Between the sheet-metal walls of two frame modules there is a 6 mm gap that must be filled by a hard spacer, 6,000 a year. Measured from the modules' common top face and centre line, an M4 bolt crosses the gap 31 mm down at the centre, and two 4 mm steel pins cross it 20 mm to either side at the same height. The spacer has to hold these pins in place, as they also stop a swinging wheel arm with up to 100 N each. Bending of the frame presses on its lower edge with about 130 N. Flanges 7 mm across stand in the gap 30 mm either side of the centre, 31 mm down. The walls are 41 mm high, and a strap crosses the gap above them. The strap's bend fills a corner of the gap down to 2 mm below the top. One module's wall is flat only to 37 mm down, where the bend to its floor begins. The other's is flat only from 4 mm down, where the bend from its top ends. Use is outdoors and dry.

The joint needs a stiff plate with three accurate holes, and 6,000 a year repay a simple mould. PA6 is hard enough to be clamped by the bolt and tough enough to hold pressed pins.

The pad is 50 mm wide, which leaves 1.5 mm to the flanges at 26.5 mm from the centre. At 38 mm high it reaches from 2 mm down, just under the strap's bend, to 40 mm. It bears on both walls from 4 to 37 mm down, so frame bending gets a long lever and a small edge force.

A solid 6 mm block would cool slowly and sink. Half the thickness is therefore a plain plate, and the other half 2 mm ribs with 9 mm bosses round the holes. The bosses run through the full 6 mm, so the bolt's clamping force passes straight through.

The pin holes are 3.9 mm for a press fit on 4 mm pins; the bolt hole is 4.3 mm. The outside has 1° of draft from a parting line at mid-thickness. The pockets between the ribs are 3 mm deep, and straight walls would drag on the mould. They have 1° too, so ribs and bosses keep their full size at the foot and are 0.05 mm a side thinner at the top.

The part in CadQuery (millimetres):

```python
"""Frame pad. A hard spacer between two frame modules, on which the frame bolt is drawn tight. Half its thickness is ribbed. The origin is the pad's middle, 21 below the modules' top face; y is up."""

import cadquery as cq

WALL_ROWS = (11, 21, 31)  # rows of holes in the modules' walls, below the top
PIVOT_DROP = WALL_ROWS[-1]
PAD_T = 6
PAD_W = 50
PAD_H = 38
PAD_R = 2
PAD_RIB = 2
PAD_BOSS = 9
STOP_Y = 20  # two pins locate each frame joint, and reach on as stops for the wheel arms
STOP_PIN = (4, 14)  # ISO 2338
STOP_PRESS = 0.1
JOINT_COLUMNS = (-STOP_Y, 0, STOP_Y)  # pin, bolt and pin, in the lowest row
DRAFT = 1
ROOT_R = 0.8  # in the inside corners of mouldings
M4_CLEAR = 4.3

holes = [(y, WALL_ROWS[1] - PIVOT_DROP) for y in JOINT_COLUMNS]

outline = cq.Sketch().rect(PAD_W, PAD_H).vertices().fillet(PAD_R)
pad = (
    cq.Workplane("XY")
    .placeSketch(outline)
    .extrude(PAD_T / 2, taper=DRAFT)
    .mirror("XY", union=True)
)

pockets = (
    cq.Sketch()
    .rect(PAD_W - 2 * PAD_RIB, PAD_H - 2 * PAD_RIB)
    .push(holes)
    .circle(PAD_BOSS / 2, mode="s")
    .reset()
    .push([holes[1]])
    .rect(PAD_W, PAD_RIB, mode="s")
    .reset()
    .rect(PAD_RIB, PAD_H, mode="s")
    .reset()
    .vertices()
    .fillet(ROOT_R)
    .reset()
)
pad = pad.cut(
    cq.Workplane("XY").placeSketch(pockets).extrude(PAD_T / 2, taper=-DRAFT)  # wider toward the open face
)
pad = pad.faces("|Z").faces(">Z[1]").edges().fillet(0.75 * ROOT_R)

result = (
    pad.copyWorkplane(cq.Workplane("XY", origin=(0, 0, PAD_T / 2)))
    .pushPoints([holes[1]])
    .hole(M4_CLEAR)
    .pushPoints(holes[::2])
    .hole(STOP_PIN[0] - STOP_PRESS)
)
```
